Design the sliding bar that carries a support wheel out from the side of a lift cart, 140 mm by hand; 80 are needed a year. From the cart's middle, stowed, the wheel's axle is at 348.5 mm, in two 12 mm cheeks with a 43 mm gap that hang under the bar. The supports lie at 165 to 185 mm and 243 to 315 mm, and a second bar comes in line from the other side. The wheel takes 3 kN upward when set. The bar's top runs 185 mm above the floor. A 12 by 140 mm pin drops at 274 mm through the deck, whose top is at 260 mm. A 12 mm switch at 124 mm must see its tip only when the bar is set; stowed, the pin stands 25 mm proud. From below, an 8 mm bolt at 175 mm, 18 mm off the bar's middle, must enter the set bar by 7 mm.

With the wheel out at 488.5 mm, 3 kN acts 173.5 mm beyond the outer support: 520 N m. A solid section 60 mm wide and 50 mm high sees 21 MPa, and its underside at 135 mm stays above the switch. It is milled all over from aluminium 6061-T6 bar and anodised, since it slides.

It starts 2 mm from the cart's middle, clear of the opposite bar. Set, it still reaches 23 mm past the inner support, where the head of an M8 screw in its underside stops it.

The pin's through hole is 14 mm wide, to take up the tolerance of the end stop. The stowed hole is blind and 40 mm deep, so the pin stands on its floor 25 mm proud. The bolt gets a 12 mm hole, 9 mm deep, off the middle, so the pin's hole slides past it. Four counterbored M6 holes hold the cheeks.

The part in CadQuery (millimetres):

```python
"""Outrigger bar, drawn stowed: x runs out from the cart's middle, and z = 0 is the bar's underside, 135 mm above the floor."""

import math
import cadquery as cq

DECK_HALF = 315
DECK_TOP = 260
EDGE_R = 3
LEAD_IN = 0.5
STEM_X = 274
SINGLE_W = 40
OUTRIGGER_W, OUTRIGGER_H, OUTRIGGER_Z = 60, 50, 135
OUTRIGGER_ROOT = 2
OUTRIGGER_END = 384
OUTRIGGER_CHEEK_T = 12
OUTRIGGER_TRAVEL, OUTRIGGER_PIN, OUTRIGGER_HOLE_D = 140, (12, 140), 14  # the hole is wide enough for the tolerance of the end stops
STOWED_RISE = 25  # a stowed outrigger's pin stands this much higher, on the floor of a blind hole
OUTRIGGER_GAP = SINGLE_W + 3
OUTRIGGER_WHEEL_X = DECK_HALF + OUTRIGGER_CHEEK_T + OUTRIGGER_GAP / 2
SADDLE_X = 165
SADDLE_T = 20
OUTRIGGER_LOCK_AT, OUTRIGGER_LOCK_HOLE = (SADDLE_X + SADDLE_T / 2, 18), (12, 9)  # off the bar's middle, so that the pin's hole passes the bolt; the pin keeps the bolt free in its own hole
PITCH = {3: 0.5, 4: 0.7, 5: 0.8, 6: 1, 8: 1.25, 10: 1.5, 12: 1.75}
CLEARANCE = {3: 3.4, 4: 4.5, 5: 5.5, 6: 6.6, 8: 9, 10: 11, 12: 13.5}
COUNTERBORE = {6: 11, 8: 15, 10: 18}
CAP_HEAD = {3: 5.5, 4: 7, 5: 8.5, 6: 10, 8: 13, 10: 16, 12: 18}

OUTRIGGER_SCREW_D, OUTRIGGER_SCREW_SUNK = 6, 24
STOP_SCREW_D, STOP_SCREW_LENGTH = 8, 16
STOP_SCREW_AT = (SADDLE_X - OUTRIGGER_TRAVEL - CAP_HEAD[STOP_SCREW_D] / 2, 0, 0)


def tap(part, face, point, d, depth):
    """A thread at its major diameter, with the tap drill two pitches deeper."""
    pitch = PITCH[d]
    part = part.faces(face).workplane(origin=point).hole(d, depth)
    return part.faces(face).workplane(origin=point).hole(round(d - pitch + 0.01, 1), depth + 2 * pitch)


bar = (
    cq.Workplane("XY")
    .box(OUTRIGGER_END - OUTRIGGER_ROOT, OUTRIGGER_W, OUTRIGGER_H, centered=(False, True, False))
    .translate((OUTRIGGER_ROOT, 0, 0))
    .edges("|Z")
    .fillet(4)
    .faces("<Z or >Z")
    .edges()
    .fillet(EDGE_R)
)

# set out
bar = (
    bar.faces(">Z")
    .workplane(origin=(STEM_X - OUTRIGGER_TRAVEL, 0, OUTRIGGER_H))
    .cskHole(OUTRIGGER_HOLE_D, OUTRIGGER_HOLE_D + 2, 90)
)
# stowed
bar = (
    bar.faces(">Z")
    .workplane(origin=(STEM_X, 0, OUTRIGGER_H))
    .cskHole(OUTRIGGER_HOLE_D, OUTRIGGER_HOLE_D + 2, 90, depth=OUTRIGGER_Z + OUTRIGGER_H - (DECK_TOP + STOWED_RISE - OUTRIGGER_PIN[1]))
)
# locked out
bar = (
    bar.faces("<Z")
    .workplane(origin=(OUTRIGGER_LOCK_AT[0] - OUTRIGGER_TRAVEL, OUTRIGGER_LOCK_AT[1], 0))
    .cskHole(OUTRIGGER_LOCK_HOLE[0], OUTRIGGER_LOCK_HOLE[0] + 2 * LEAD_IN, 90, depth=OUTRIGGER_LOCK_HOLE[1])
)

# through holes for the outrigger's screws, counterbored for their heads
bar = (
    bar.faces(">Z")
    .workplane(origin=(OUTRIGGER_WHEEL_X, 0, OUTRIGGER_H))
    .rarray(OUTRIGGER_GAP + OUTRIGGER_CHEEK_T, 2 * 17, 2, 2)
    .cboreHole(CLEARANCE[OUTRIGGER_SCREW_D], COUNTERBORE[OUTRIGGER_SCREW_D], OUTRIGGER_SCREW_SUNK)
)

# thread for the stop screw: 1.5 pitches and more past its tip
bar = tap(bar, "<Z", STOP_SCREW_AT, STOP_SCREW_D, math.ceil(STOP_SCREW_LENGTH + 1.6 * PITCH[STOP_SCREW_D]))

result = bar
```
